- Turns a drone's propeller from a small motor, at 6:1.
- Datum: rotor axis; z 0 on the flange of the upper shaft bush, on which the gear may rest.
- Pinion: nylon, 9 teeth, module 0.3, 20°, profile shift +0.4, axis 9.45 away, face z 0 to 3.5.
- Shaft: steel, 1.5, knurled at its upper end, which reaches z 10.6.
- Propeller's socket: bore from z 8.6 to 17.6, 4.15 at its roof and widening by 0.6° a side to 4.34 at its mouth, with two flats 3.15 apart in its top 2.85. Across its roof, parallel to the flats, runs a relief 1.4 wide and 0.6 deep. A 1.4 × 5 screw comes down through the roof and reaches 3.6 below it.
- Load: 6.5 mN·m at most, 0.45 N of lift, about 6,800 rpm.
- No lubrication after assembly.
- 800,000 a year.

Dry running against nylon at this speed points to acetal, and the volume to moulding gear and propeller drive in one piece.

Six times nine gives 54 teeth. A shift of −0.4 cancels the pinion's and keeps the centres at 63 × 0.3 / 2 = 9.45 mm. At full torque the teeth carry 6.5 / 8.1 = 0.8 N over a 1.6 mm face, about 5 MPa at the root. The web is 0.8 mm thick with five holes, to save mass.

A 4 mm spigot rises to the socket's roof. Flats 3 mm apart over its last 3 mm drive the propeller, so neither the screw nor the shaft carries that torque. The bore is 1.46 mm for the 1.5 mm shaft and holds it over about 10 mm. Above it a pilot hole takes the screw. The gate is on the spigot's end, where the relief in the roof clears its stub.

The part in CadQuery (millimetres):

```python
"""Rotor gear. The brief's z 0 is at z 24.4 here."""

import math
import cadquery as cq

SMALL_PILOT = 1.05
ARM_TOP = 24
MODULE = 0.3
GEAR_TEETH = 54
SHIFT = 0.4
BACKLASH = 0.08
GEAR_Z, GEAR_FACE, GEAR_WEB = 25.2, 1.6, 0.8
SHAFT_D = 1.5
SHAFT_TOP = 35
BUSH_FLANGE = 0.4
SPIGOT_D, SPIGOT_TOP, FLATS, FLATS_L = 4, 42, 3, 3


def lean(height, draft):
    return abs(height) * math.tan(math.radians(draft))


def cone(d0, z0, d1, z1):
    return cq.Solid.makeCone(d0 / 2, d1 / 2, abs(z1 - z0), cq.Vector(0, 0, z0), cq.Vector(0, 0, z1 - z0))


def peg(d, root, tip, draft=0.6):
    """A boss, pin or cored hole: d holds at the tip, and it grows toward the root."""
    return cone(d + 2 * lean(tip - root, draft), root, d, tip)


def mouth(d, z, way, size=0.3):
    """The lead-in of a hole that opens at z and runs that way."""
    return cone(d + 2 * size + 0.2, z - way * 0.1, d - 0.2, z + way * (size + 0.1))


def teeth(count, shift, thinned):
    """An involute wheel of 20 degrees, with a tooth on +x."""
    pitch = MODULE * count / 2
    base, tip, root = pitch * math.cos(math.radians(20)), pitch + MODULE * (1 + shift), pitch - MODULE * (1.25 - shift)
    low = max(base, root)
    mid = (low + tip) / 2

    def involute(r):
        angle = math.acos(min(base / r, 1))
        return math.tan(angle) - angle

    def half(r):
        return (MODULE * (math.pi / 2 + 2 * shift * lean(1, 20)) - thinned) / (2 * pitch) + involute(pitch) - involute(r)

    def spot(r, angle):
        return (r * math.cos(angle), r * math.sin(angle))

    step = 2 * math.pi / count
    wheel = cq.Workplane("XY", origin=(0, 0, GEAR_Z)).moveTo(*spot(low, -half(low)))
    for k in range(count):
        middle = k * step
        wheel = (
            wheel.threePointArc(spot(mid, middle - half(mid)), spot(tip, middle - half(tip)))
            .lineTo(*spot(tip, middle + half(tip)))
            .threePointArc(spot(mid, middle + half(mid)), spot(low, middle + half(low)))
            .lineTo(*spot(root, middle + half(low)))
            .lineTo(*spot(root, middle + step - half(low)))
        )
        if k < count - 1:
            wheel = wheel.lineTo(*spot(low, middle + step - half(low)))
    return wheel.close()


def spigot(z0=GEAR_Z):
    """The gear's spigot with its two driving flats."""
    flats = (
        cq.Workplane("XY", origin=(0, 0, SPIGOT_TOP - FLATS_L))
        .pushPoints([(0, side * (FLATS + SPIGOT_D) / 2) for side in (1, -1)])
        .rect(2 * SPIGOT_D, SPIGOT_D)
        .extrude(FLATS_L + 1)
    )
    return cq.Workplane(obj=peg(SPIGOT_D, z0, SPIGOT_TOP)).cut(flats)


hub_z, rim = ARM_TOP + BUSH_FLANGE, MODULE * GEAR_TEETH / 2 - 1.5

ring = teeth(GEAR_TEETH, -SHIFT, 0.6 * BACKLASH).moveTo(0, 0).circle(rim).extrude(GEAR_FACE)
web = (
    cq.Workplane("XY", origin=(0, 0, GEAR_Z + (GEAR_FACE - GEAR_WEB) / 2))
    .circle(rim + 0.3)
    .polarArray(4.4, 0, 360, 5)
    .circle(1.7)
    .extrude(GEAR_WEB)
)
shaft = cq.Workplane("XY", origin=(0, 0, hub_z - 1)).circle((SHAFT_D - 0.04) / 2).extrude(SHAFT_TOP - hub_z + 1)

result = (
    ring.union(web)
    .union(spigot(GEAR_Z + GEAR_FACE / 2))
    .union(cq.Workplane(obj=peg(SPIGOT_D - 0.2, GEAR_Z + GEAR_FACE / 2, hub_z)))
    .cut(shaft)
    .cut(cq.Workplane(obj=mouth(SHAFT_D, hub_z, 1)))
    .cut(cq.Workplane(obj=peg(SMALL_PILOT, SPIGOT_TOP, SHAFT_TOP - 0.1)))
    .cut(cq.Workplane(obj=mouth(SMALL_PILOT, SPIGOT_TOP, -1, 0.2)))
)
```
